Four rubber curtains, 570 mm long and 1.5 or 4 mm thick, close the roller chamber of a sweeper. Each hangs on a steel wall by four M5 screws in one line, 80 and 248 mm to either side of its middle, and needs something to press it flat along its length. On the 4 mm ones the screws are loosened now and then to let worn rubber down. On the two side curtains the roller's 32 mm shaft passes across the middle. At its lowest, the shaft's axis is 17 mm above the screw line and 19 mm to one side, left or right depending on the curtain. Stones and water strike the parts. With 150 machines a year, 600 are needed.

Screw heads alone would hold the rubber at four points and let it gape between them, so a steel strip spreads their force. It is laser-cut from 3 mm S235 and powder-coated, 30 mm high and 550 mm long, so the rubber stands out 10 mm at each end and no steel edge does.

The shaft decides the shape of the middle. At its lowest, its underside is 1 mm above the screw line, and it reaches 35 mm to one side. A notch 90 mm wide, with its floor 3 mm below the screw line, clears it by 4 mm below and about 10 mm beside. The 12 mm of steel left under the notch keeps the strip in one piece.

The notch is symmetrical, so one strip fits both sides. The other two curtains do not need it, but they take the same strip, which saves a second part. The four holes are 5.5 mm.

The part in CadQuery (millimetres):

```python
"""Clamp strip."""

import cadquery as cq

SKIRT_L = 570
STRIP_H = 30
STRIP_T = 3
STRIP_Z = 90
STRIP_HOLES = (-248, -80, 80, 248)
SKIRT_NOTCH = (90, 87)

width, floor = SKIRT_NOTCH

notch = (
    cq.Workplane("XY")
    .box(width, STRIP_H, STRIP_T, centered=(True, False, False))
    .translate((0, floor, 0))
)

bar = (
    cq.Workplane("XY", origin=(0, STRIP_Z, 0))
    .rect(SKIRT_L - 20, STRIP_H)
    .extrude(STRIP_T)
    .cut(notch)
)

# outer corners, then the corners of the notch floor
bar = bar.edges("|Z and (>Y or <Y)").fillet(3)
bar = (
    bar.edges("|Z")
    .edges(cq.selectors.BoxSelector(
        (-width / 2 - 1, floor - 1, -1),
        (width / 2 + 1, floor + 1, STRIP_T + 1),
    ))
    .fillet(10)
)

bar = (
    bar.faces(">Z")
    .workplane(origin=(0, STRIP_Z, STRIP_T))
    .pushPoints([(u, 0) for u in STRIP_HOLES])
    .hole(5.5)
)

result = bar
```
